In a servo's gear train this shaft takes torque from a wheel under a bearing plate and passes it to a wheel above.

Heights are from the shaft's shoulder on the lower bearing.

- Lower bearing: 6 × 13 × 3.5 mm, from -3.5 to 0, pressed on.
- Upper bearing: 6 × 19 × 6 mm, from 17.7 to 23.7; it comes down with the cover and must slide on by hand.
- Driving wheel: can only be added from below, after the lower bearing is on. It fills -8.4 to -3.7 and must be locked for good against turning and dropping; nothing may stand below -8.4.
- Driven wheel: 36 teeth, module 0.6, 20°, shift -0.4, from 10.15 to 17.15, on a centre distance of 14.4 mm.
- Load: 3.1 N·m at stall, up to 411 rpm, greased.
- Quantity: 600 a year.

Since the driving wheel comes on last and from below, everything under the shoulder must pass through a 6 mm bearing. That rules out a spline of the pinion's own teeth. The tail is milled to a hexagon 4.97 mm across flats, which fits inside the journal's diameter. At stall it sees 3,100 / (0.188 × 4.97³) = 134 MPa of shear.

Its end is staked out to 6.6 mm in the wheel's countersink, flush at -8.4. The program draws it in that state. It must be made as a straight hexagon down to -8.6: the countersink takes 4.4 mm³ round the hexagon, and 4.4 / 21.3 mm² = 0.2 mm of extra length. The shaft is 16MnCr5, case-hardened for the teeth except on this tail, which must stay soft enough to spread.

The centre distance gives 48 - 36 = 12 teeth. They are shifted +0.4 against undercut, and the hob runs through the whole 17.55 mm between the bearings. That length leaves 0.15 mm of end play. The ground journals are 6.005 mm below, for a press fit, and 5.995 mm above, to slide.

CAD program (OpenSCAD, mm):

```openscad
// Second pinion. Its tail passes through the bearing plate, and is drawn as staked under the driving wheel. Origin: the lower shoulder.

$fn = 96;
eps = 0.01;

BASE_H = 12.7;
BODY_H = 47.4;
LEAD_IN = 0.3;  // chamfer at the mouth of seats and on the ends of shafts
CEILING = 14;  // depth of the gear pocket
LEDGE_DEPTH = 12.1;
PLATE_T = 7.4;
SECOND_BEARING = [6, 19, 6];  // 626
TAIL_FLANGE = [15, 1];  // F686, under the second pinion's teeth
JOURNAL_FIT = 0.005;  // lower journals are k5, pressed; upper ones g5, and slide in
SECOND_JOURNALS = [SECOND_BEARING[0] + JOURNAL_FIT, SECOND_BEARING[0] - JOURNAL_FIT];
END_PLAY = 0.15;  // of each shaft
MODULE = 0.6;
TEETH = 12;
PRESSURE_ANGLE = 20;
SHIFT = 0.4;  // pinions are shifted out and wheels in
THINNING = 0.02;  // each tooth is so much thinner, for backlash
BOND_GAP = 0.03;  // the hexagon's play across flats in the wheel's 5 mm hole
HEX_AF = 5;
HEX_R = 0.6;
HUB_L = 4.7;
STAKE_D = 6.6;
JOURNAL_SHORT = 0.2;  // the upper journal ends inside its bearing
UNDERCUT_W = 0.5;  // relief at each shoulder that is ground or seats a splined wheel
UNDERCUT_DEPTH = 0.1;
Z_JOINT = BASE_H + BODY_H;
Z_CEILING = Z_JOINT + CEILING;
Z_PLATE = Z_JOINT - LEDGE_DEPTH;
Z_PLATE_TOP = Z_PLATE + PLATE_T;
Z_SECOND = Z_PLATE_TOP + TAIL_FLANGE[1];
SECOND_SPAN = Z_CEILING - Z_SECOND - END_PLAY;
SECOND_TAIL = Z_SECOND - Z_PLATE;
FLANK_STEPS = 16;
ROOT_STEPS = 16;

function degrees(radians) = radians * 180 / PI;

// Half the angle of a tooth at that radius, in degrees.
function half_tooth(radius) =
    let (thickness = MODULE * (PI / 2 + 2 * SHIFT * tan(PRESSURE_ANGLE)) - THINNING,
         roll = acos(min(1, MODULE * TEETH / 2 * cos(PRESSURE_ANGLE) / radius)))
    degrees(thickness / (MODULE * TEETH) + tan(PRESSURE_ANGLE) - tan(roll)) - PRESSURE_ANGLE + roll;

function polar(radius, angle) = [radius * cos(angle), radius * sin(angle)];

function turned(p, angle) = [p[0] * cos(angle) - p[1] * sin(angle), p[0] * sin(angle) + p[1] * cos(angle)];

// The first tooth points along +x.
module gear_outline() {
    pitch = 360 / TEETH;
    tip = MODULE * (TEETH + 2 + 2 * SHIFT) / 2;
    root = tip - 2.25 * MODULE;
    foot = max(MODULE * TEETH / 2 * cos(PRESSURE_ANGLE), root + 0.35 * MODULE);
    radii = [for (k = [0:FLANK_STEPS]) foot + (tip - foot) * k / FLANK_STEPS];

    // The root is an arc from foot to foot, touching the root circle midway.
    foot_point = polar(foot, pitch / 2 - half_tooth(foot));
    depth = foot_point[0] - root;
    root_r = (pow(foot_point[1], 2) + pow(depth, 2)) / (2 * depth);
    sweep = atan2(foot_point[1], root_r - depth);

    tooth = [
        for (r = radii) polar(r, -half_tooth(r)),
        [tip, 0],
        for (k = [FLANK_STEPS:-1:0]) polar(radii[k], half_tooth(radii[k])),
        for (k = [1:ROOT_STEPS - 1])
            let (a = sweep * (2 * k / ROOT_STEPS - 1))
            turned([root + root_r - root_r * cos(a), root_r * sin(a)], pitch / 2)
    ];
    polygon([for (k = [0:TEETH - 1]) for (p = tooth) turned(p, k * pitch)]);
}

// Half section [radius, z] of a ground journal, from its undercut to its chamfered end.
function journal(d, shoulder, end) =
    let (way = sign(end - shoulder), r = d / 2)
    [[r - UNDERCUT_DEPTH, shoulder], [r - UNDERCUT_DEPTH, shoulder + way * UNDERCUT_W], [r, shoulder + way * UNDERCUT_W],
     [r, end - way * LEAD_IN], [r - LEAD_IN, end]];

function reversed(points) = [for (i = [len(points) - 1:-1:0]) points[i]];

module hexagon(across) {
    offset(r = HEX_R)
        circle(r = (across / 2 - HEX_R) / cos(30), $fn = 6);
}

module shaft(tail) {
    top = SECOND_SPAN + SECOND_BEARING[2] - JOURNAL_SHORT;
    rotate_extrude()
        polygon(concat(
            [[0, -tail]],
            reversed(journal(SECOND_JOURNALS[0], 0, -tail)),
            journal(SECOND_JOURNALS[1], SECOND_SPAN, top),
            [[0, top]]
        ));
}

// Before staking, with a tail of that length.
module second_pinion_blank(tail) {
    difference() {
        shaft(tail);
        translate([0, 0, -tail - eps])
            linear_extrude(HUB_L - SECOND_TAIL + tail + eps)
                difference() {
                    circle(r = SECOND_BEARING[0]);
                    hexagon(HEX_AF - BOND_GAP);
                }
    }
    linear_extrude(SECOND_SPAN)
        gear_outline();
}

union() {
    second_pinion_blank(SECOND_TAIL);
    translate([0, 0, -SECOND_TAIL])
        cylinder(r1 = STAKE_D / 2, r2 = 0, h = STAKE_D / 2);
}
```
